- Carries the tool's connectors on the side of a robot's column and closes the opening through which a motor's plugs are reached.
- Datum: the centre of the column's flat land, 298 × 152 mm. It has M6 threads 270 × 124 mm apart, and the opening is 246 × 128 mm.
- One upright rectangular socket: flange 43 × 140 mm and 4 mm thick, body opening 35 × 108 mm, M4 × 10 screws 32 × 130 mm apart.
- Three air couplings with M16 × 1.5 studs, 24 mm across flats.
- Three round sockets with M20 × 1.5 studs, 28 mm across flats. All six studs are 8 mm long.
- No nuts can be held behind it once it is fitted.
- Weld spatter and hand contact; 600 a year.

With no nuts behind, every connector has to screw into the plate itself, and that sets the thickness. At 8 mm the M16 and M20 studs use their full length. The M4 screws reach 6 mm into the plate and stay inside it. They must, because they sit 65 mm from the centre line and the opening ends at 64, so a longer screw would meet the column.

The plate is 290 × 144 mm, just inside the land. The rectangular socket stands upright at one end, 100 mm from the centre, where its 140 mm flange fits the height. The six round fittings share the rest in two rows. Their centres are at least 42 mm apart, so about 10 mm stays free between the largest hexagons.

Mild steel S235 is laser-cut and tumbled, and the threads are then drilled and tapped in a jig. They are masked when the plate is powder-coated.

CAD program (build123d, mm):

```python
"""Connector plate."""

import math
from dataclasses import dataclass
from build123d import *

PITCH = {3: 0.5, 4: 0.7, 5: 0.8, 6: 1, 8: 1.25, 10: 1.5, 12: 1.75, 16: 2, 20: 2.5, 24: 3}
CLEAR = {3: 3.4, 4: 4.5, 5: 5.5, 6: 6.6, 8: 9, 10: 11, 12: 13.5, 16: 17.5, 20: 22, 24: 26}
SOCKET_SCREWS = (130, 32)
SOCKET_WINDOW = (108, 35)
PANEL_SIZE = (290, 144)
PANEL_T = 8
WAYS = {"+X": Vector(1, 0, 0), "-X": Vector(-1, 0, 0), "+Y": Vector(0, 1, 0), "-Y": Vector(0, -1, 0), "+Z": Vector(0, 0, 1), "-Z": Vector(0, 0, -1)}
CENTRE = (0, 0)
CUT = Mode.SUBTRACT


def spot(axis, level, at=CENTRE):
    """The point at that level along the axis; at holds its other two coordinates, in the order x, y, z."""
    u, v = at[:2]
    return Vector({"X": (level, u, v), "Y": (u, level, v), "Z": (u, v, level)}[axis[-1]])


def place(side, level, at=CENTRE, turn=0):
    """A frame on a face, with its z pointing to that side."""
    return Location(Plane(spot(side, level, at), (0, 1, 0) if side[-1] == "X" else (1, 0, 0), WAYS[side])) * Rot(0, 0, turn)


def polar(radius, angle, centre=CENTRE):
    return centre[0] + radius * math.cos(math.radians(angle)), centre[1] + radius * math.sin(math.radians(angle))


def oblong(long, wide, centre=CENTRE, radius=0):
    return [(centre[0] + i * long / 2, centre[1] + j * wide / 2, radius) for i, j in ((1, 1), (-1, 1), (-1, -1), (1, -1))]


def shifted(points, by=CENTRE, angle=0):
    """Points turned about the origin, then moved."""
    c, s = polar(1, angle)
    return [(by[0] + p[0] * c - p[1] * s, by[1] + p[0] * s + p[1] * c, *p[2:]) for p in points]


FLOOR = Location()


def rounded(corners, inset=0):
    """For each corner (u, v, radius) of a polygon drawn in by inset: the corner itself, or the start, middle and end of its arc."""
    points = [Vector(c[0], c[1]) for c in corners]
    hand = math.copysign(1, sum(a.cross(b).Z for a, b in zip(points, points[1:] + points[:1])))
    runs = []
    for k, corner in enumerate(corners):
        come, go = (points[k] - points[k - 1]).normalized(), (points[(k + 1) % len(points)] - points[k]).normalized()
        bend = math.atan2(come.cross(go).Z, come.dot(go))
        tip = points[k] + Vector(-(come + go).Y, (come + go).X).normalized() * (hand * inset / math.cos(bend / 2))
        if len(corner) > 2 and corner[2]:
            radius = max(corner[2] - inset * hand * math.copysign(1, bend), min(corner[2], 3))
            reach = radius * math.tan(abs(bend) / 2)
            runs.append([tip - come * reach, tip + (go - come).normalized() * (radius / math.cos(bend / 2) - radius), tip + go * reach])
        else:
            runs.append([tip])
    return [[(p.X, p.Y) for p in run] for run in runs]


def face_of(runs, axis="Z", level=0):
    """The face inside points and three-point arcs, which straight lines join."""
    runs, edges = [[spot(axis, level, p) for p in run] for run in runs], []
    for run, following in zip(runs, runs[1:] + runs[:1]):
        if len(run) == 3:
            edges.append(Edge.make_three_point_arc(*run))
        if (following[0] - run[-1]).length > 1e-6:
            edges.append(Edge.make_line(run[-1], following[0]))
    return Face(Wire(edges))


def sketch(axis, level, corners, inset=0):
    return face_of(rounded(corners, inset), axis, level)


def prism(axis, corners, start, end, mode=Mode.ADD, inset=0):
    extrude(sketch(axis, start, corners, inset), end - start, WAYS["+" + axis], mode=mode)


@dataclass
class Holes:
    """Holes that enter a face from one side. sink: diameter and height of a counterbore or spot face above the level."""
    name: str
    side: str
    level: float
    at: list
    d: float
    depth: float
    kind: str = "drill"  # or "tap" or "ream"
    through: bool = False
    sink: tuple = ()
    fine: float = 0  # pitch, if not coarse
    point: float = 140  # the drill's angle
    tilt: float = 0  # turned about Y
    swing: float = 0  # turned about Z

    @property
    def pitch(self):
        return self.fine or PITCH[self.d]

    @property
    def drill(self):
        """Diameter of the drill, and the depth that its lips reach."""
        if self.kind == "tap":
            return round(self.d - self.pitch, 1), self.depth + 3 * self.pitch
        return (self.d - 0.2, self.depth + 2) if self.kind == "ream" else (self.d, self.depth + self.through)

    def places(self):
        return [Rot(0, self.tilt, self.swing) * place(self.side, self.level, at) for at in self.at]

    def tools(self):
        drill, deep = self.drill
        top = [(0, self.sink[1]), (self.sink[0] / 2, self.sink[1]), (self.sink[0] / 2, 0), (self.d / 2, 0)] if self.sink else [(0, 0.5), (self.d / 2, 0.5)]
        step = [] if self.through or self.kind == "drill" else [(drill / 2, -self.depth), (drill / 2, -deep)]
        tip = -self.depth if self.through else -deep - drill / 2 / math.tan(math.radians(self.point / 2))
        hole = Solid.revolve(sketch("Y", 0, [*top, (self.d / 2, -self.depth), *step, (0, tip)]), 360, Axis.Z)
        return [at * hole for at in self.places()]

    def threads(self):
        return [thread(False, self.d, self.pitch, 0, -self.depth, at) for at in self.places() if self.kind == "tap"]


def tapped(name, side, level, at, size, depth, **more):
    return Holes(name, side, level, at, size, depth, "tap", **more)


def cleared(name, side, level, at, size, depth, **more):
    return Holes(name, side, level, at, CLEAR[size], depth, through=True, **more)


def thread(male, d, pitch, start, end, frame=FLOOR):
    return {"male": male, "d": d, "pitch": pitch, "from": list((frame * Pos(0, 0, start)).position), "to": list((frame * Pos(0, 0, end)).position)}


def machine(*features):
    add([tool for feature in features for tool in feature.tools()], mode=CUT)


def by_name(*features):
    return {feature.name: feature for feature in features}


SOCKET_HOLES = cleared("flange", "+Z", 4, oblong(*SOCKET_SCREWS), 4, 4)
PANEL_OUTLINE, PANEL_SOCKET = oblong(*PANEL_SIZE, radius=8), (100, 0)
PANEL = by_name(
    cleared("screws", "+Z", PANEL_T, oblong(PANEL_SIZE[0] - 20, PANEL_SIZE[1] - 20), 6, PANEL_T),
    tapped("socket", "+Z", PANEL_T, shifted(SOCKET_HOLES.at, PANEL_SOCKET, 90), 4, PANEL_T, through=True),
    tapped("couplings", "+Z", PANEL_T, [(-104, 34), (-62, 22), (-4, 42)], 16, PANEL_T, through=True, fine=1.5),
    tapped("round sockets", "+Z", PANEL_T, [(-102, -30), (-60, -36), (-4, -20)], 20, PANEL_T, through=True, fine=1.5),
)

with BuildPart() as plate:
    prism("Z", PANEL_OUTLINE, 0, PANEL_T)
    prism("Z", shifted(oblong(*SOCKET_WINDOW, radius=3), PANEL_SOCKET, 90), 0, PANEL_T, CUT)
    machine(*PANEL.values())

result = plate.part
```
